Carry a sealed switch box at the tail of a tracked robot. x is from the centre line, y rearward, z from the floor.

- Belly plate: top at z 20, ending at y 255; M4 screws from below at x 110 and 194, y 208 and 230.
- Switch box: rear face at y 267.5, M4 threads at x 101 and 191, z 105.5 and 123.5. Its stop button (30 mm head, x 124) and switch (15 mm nut, x 162), both at z 113, are already fitted and must pass rearward.
- Prop from the frame: M5 thread at x 208.24, z 131, ending at y 267.5.
- Motor flange: 80 mm disc about y 229, z 69, from x 205.24 outward.
- Deck underside: z 138. Tracks end at 64.5 mm radius about y 229, z 69; stay inside them near the ground.

Someone may push the button forward with 300 N. Wet use, 150 a year.

A foot, a slope and an upright make this a strip with two bends. 5052-H32 bends without cracking at the 4 mm inside radius, and anodised it stands the wet.

On its foot alone, 300 N at 93 mm height bends the sheet with 28 N m. Over 120 × 3.04 mm that is 151 MPa, too near yield for a blow. So the upright reaches the prop, with a 6 mm hole at the top corner, and the prop shares the load.

From its heel at y 250 the panel rises at 45° to the upright, which keeps it inside the tracks' curve when the robot backs over a step.

Windows of 32 and 24 mm let the wired box go on from the front, button and switch first. A notch 12 mm deep and 30 mm high clears the motor flange, which would otherwise overlap the sheet by 1.5 mm. The foot's 5.4 mm holes take clinch nuts, so the belly screws need no loose nut.

CAD program (CadQuery, mm):

```python
"""Switch panel. Drawn in its place. It stands on the belly plate and carries the switch box; the stay at its top corner takes a blow on the stop button."""

from math import radians, tan
import cadquery as cq

CLEAR = {3: 3.4, 4: 4.5, 5: 5.5, 6: 6.6}
CLINCH = {4: (5.4, 7.9), 5: (6.4, 8.7)}  # self-clinching nuts: shank and body
TRACK_X = 245
AXLE_Z = 69
PLATE_T = 4.76  # the stock plate nearest to 5
PLATE_IN = 21
PLATE_OUT = PLATE_IN + PLATE_T
FRAME_X = TRACK_X - PLATE_OUT
PLATE_LOW = 16
UPPER_Z = 82
BRACKET_Y = (-175, 150)
BRACKET_L = 45
STAY_AT = (11, 49)
STAY_L = 95
BELLY_Z = PLATE_LOW
BELLY_T = 4
FLOOR_Z = BELLY_Z + BELLY_T
BOX_END = 10
SWITCH_BOX_L, SWITCH_BOX_W = 100, 60
PANEL_T, PANEL_R, PANEL_X, PANEL_TOP, PANEL_CORNER = 3.04, 4, (95, 215), 136.5, 4
PANEL_TOE, PANEL_HEEL, PANEL_RAKE = 199, 250, 45  # behind its heel the panel rises inside the tracks' departure angle
NOTCH_DEPTH, NOTCH_H = 12, 30  # in the panel's edge, for the motor flange
STAY_PLACE = (FRAME_X - STAY_AT[0], BRACKET_Y[1] + BRACKET_L / 2, UPPER_Z + STAY_AT[1])
PANEL_Y = STAY_PLACE[1] + STAY_L + PANEL_T
PANEL_FEET = [(x, y) for x in (110, 194) for y in (208, 230)]
SWITCH_BOX_AT = (146, PANEL_Y - PANEL_T - SWITCH_BOX_W / 2, 98.5)
SWITCH_BOX_SCREWS = [(k * (SWITCH_BOX_L - BOX_END) / 2, z) for k in (-1, 1) for z in (7, 25)]
CONTROL_Z, STOP_X, SWITCH_X, STOP_WINDOW_D, SWITCH_WINDOW_D = 14.5, -22, 16, 32, 24


def rounded(corners):
    """A polygon from (x, y) corners; a third number rounds that corner."""
    points = [c[:2] for c in corners]
    sketch = cq.Sketch().polygon(points + points[:1])
    for x, y, radius in (c for c in corners if len(c) == 3):
        sketch = sketch.reset().vertices(cq.selectors.NearestToPointSelector((x, y, 0))).fillet(radius)
    return sketch.reset()


PANEL_KNEE = FLOOR_Z + (PANEL_Y - PANEL_HEEL) * tan(radians(PANEL_RAKE))
PANEL_HOLES = [*[(SWITCH_BOX_AT[0] + x, SWITCH_BOX_AT[2] + CONTROL_Z, d) for x, d in ((STOP_X, STOP_WINDOW_D), (SWITCH_X, SWITCH_WINDOW_D))],
               *[(SWITCH_BOX_AT[0] + x, SWITCH_BOX_AT[2] + z, CLEAR[4]) for x, z in SWITCH_BOX_SCREWS], (STAY_PLACE[0], STAY_PLACE[2], 6)]

t, outer = PANEL_T, PANEL_R + PANEL_T
profile = [(PANEL_TOE, FLOOR_Z), (PANEL_HEEL, FLOOR_Z, outer), (PANEL_Y, PANEL_KNEE, outer), (PANEL_Y, PANEL_TOP), (PANEL_Y - t, PANEL_TOP),
           (PANEL_Y - t, PANEL_KNEE + t * tan(radians(45 - PANEL_RAKE / 2)), PANEL_R), (PANEL_HEEL - t * tan(radians(PANEL_RAKE / 2)), FLOOR_Z + t, PANEL_R), (PANEL_TOE, FLOOR_Z + t)]
panel = (
    cq.Workplane("YZ", origin=(PANEL_X[0], 0, 0))
    .placeSketch(rounded(profile))
    .extrude(PANEL_X[1] - PANEL_X[0])
    .edges("(|Y and >Z) or (|Z and <Y)")
    .fillet(PANEL_CORNER)
)
notch = (
    cq.Workplane("XZ", origin=(PANEL_X[1], PANEL_Y, AXLE_Z))
    .placeSketch(cq.Sketch().rect(2 * NOTCH_DEPTH, NOTCH_H).vertices().fillet(PANEL_CORNER).reset())
    .extrude(t)
)
panel = panel.cut(notch)
feet = cq.Workplane("XY", origin=(0, 0, FLOOR_Z)).pushPoints(PANEL_FEET).circle(CLINCH[4][0] / 2).extrude(t)
panel = panel.cut(feet)
for x, z, d in PANEL_HOLES:
    panel = panel.cut(cq.Workplane("XZ", origin=(x, PANEL_Y, z)).circle(d / 2).extrude(t))

result = panel
```
